Round the waist of a lifting AGV runs an open slot, 230 to 280 mm above the floor, through which two laser scanners at opposite corners look out. A wall is needed to close the back of this slot all round. Sizes are from the machine's centre.

- Above: a steel plate, underside at 280 mm, to which the wall is fixed. It has four cable slots, two along each flank, from 290 to 310 mm out and from 120 to 260 mm before and behind the centre. The battery's unfused cables, up to 12 mm thick, rise through one of them, 300 mm out.
- Under the plate, webs of the frame reach 420 mm out at one end.
- Below: plastic covers with a 4 mm thick top at 230 mm. Their opening will be cut to suit the wall.
- Each scanner sees 270 degrees. Its outermost rays run parallel to flank and end, 338 mm and 427 mm out.
- Scanner brackets reach in to 487 mm from the centre, measured along the 45 degree diagonal.
- Suspension arms swing under the wall, up to 216 mm high.
- One flank also carries a light ledge for a hatch. Through this hatch the battery slides out under the wall; its front flange is 220 mm high.
- 200 machines a year.

Sight lines set the plan. I put the wall's outer face 314 mm out at the flanks and 425 mm at the ends, 24 mm and 2 mm behind the outermost rays. The 2 mm is tight, so the scanners' view along the ends has to be tested. The wall can't simply move in, since at one end the frame's webs stand 2 mm behind it. The corners are cut off by 67 mm each way, which leaves 12 mm behind a scanner's bracket.

A closed ring can't be folded from one strip, so the wall is two equal halves that meet in the middle of the flanks. Each is a laser-cut strip of 2.66 mm S235 with four 45 degree bends, welded to the plate above. It carries little, and this thickness welds easily and holds the hatch's ledge.

The flanks also have to clear the plate's cable slots. Only 4 mm further in, their top edge would stand inside the slots: 140 mm at each slot would have nothing to be welded to, and a bare steel edge 1 mm from the battery's unfused cables could chafe them and short the battery. At 314 mm the inner face is 311 mm out, 1 mm outside the slots and 5 mm from the cables. Beside the slots the wall is welded from outside only.

The hatch and its ledge have to start from this outer face, 314 mm out. I ask their designer for that, with the ledge's screw holes kept 324 mm out, under the holes for the driver in the plate above.

The strip is 58 mm high and ends at 222 mm. It thus reaches 8 mm below the covers' top face, so there is no open gap to look through, and stays 6 mm above the swinging arms and 2 mm above the battery's flange when the battery is changed.

The model, in build123d:

```python
"""Neck. Half of the wall at the back of the scanners' slot. z = 0 is its lower edge, 222 mm above the floor."""

import math
from build123d import *

SHEET_T = 2.66
BEND_R = 3
BAND_Z = 280
NECK_HALF_W, NECK_HALF_L, NECK_CUT, NECK_Z = 314, 425, 67, 222  # the flanks stand just outside the plate's cable slots


def outline(points):
    """A face through (x, y) corners; a third number rounds that corner."""
    with BuildSketch() as sketch:
        Polygon(*[p[:2] for p in points], align=None)
        for x, y, radius in (p for p in points if len(p) == 3):
            fillet(sketch.vertices().sort_by_distance((x, y, 0))[0], radius)
    face = sketch.sketch.face()
    return face if face.normal_at().Z > 0 else -face


def bent(points, t, radius=BEND_R):
    """The section of a bent sheet: the points run along one face, and the metal lies to their left. A third number is that bend's own radius."""
    at = [Vector(p[:2]) for p in points]
    ways = [(b - a).normalized() for a, b in zip(at, at[1:])]
    lefts = [Vector(-w.Y, w.X) for w in ways]
    one, other = [], []
    for p, inside, a, b in zip(at, [(*p, radius)[2] for p in points], [lefts[0], *lefts], [*lefts, lefts[-1]]):
        q, turn = p + (a + b) * (t / (1 + a.dot(b))), a.cross(b).Z
        radii = [(), ()] if a is b else [(inside + t,), (inside,)][:: 1 if turn > 0 else -1]
        one.append((p.X, p.Y, *radii[0]))
        other.append((q.X, q.Y, *radii[1]))
    return outline(one + other[::-1])


def neck_corners(out=0):
    w, l, cut = NECK_HALF_W + out, NECK_HALF_L + out, NECK_CUT + out * (2 - math.sqrt(2))
    return [(-w, cut - l), (cut - w, -l), (w - cut, -l), (w, cut - l)]


near = neck_corners()
with BuildPart() as part:
    extrude(bent([(near[0][0], 0), *near, (near[-1][0], 0)], SHEET_T), BAND_Z - NECK_Z)

result = part.part
```
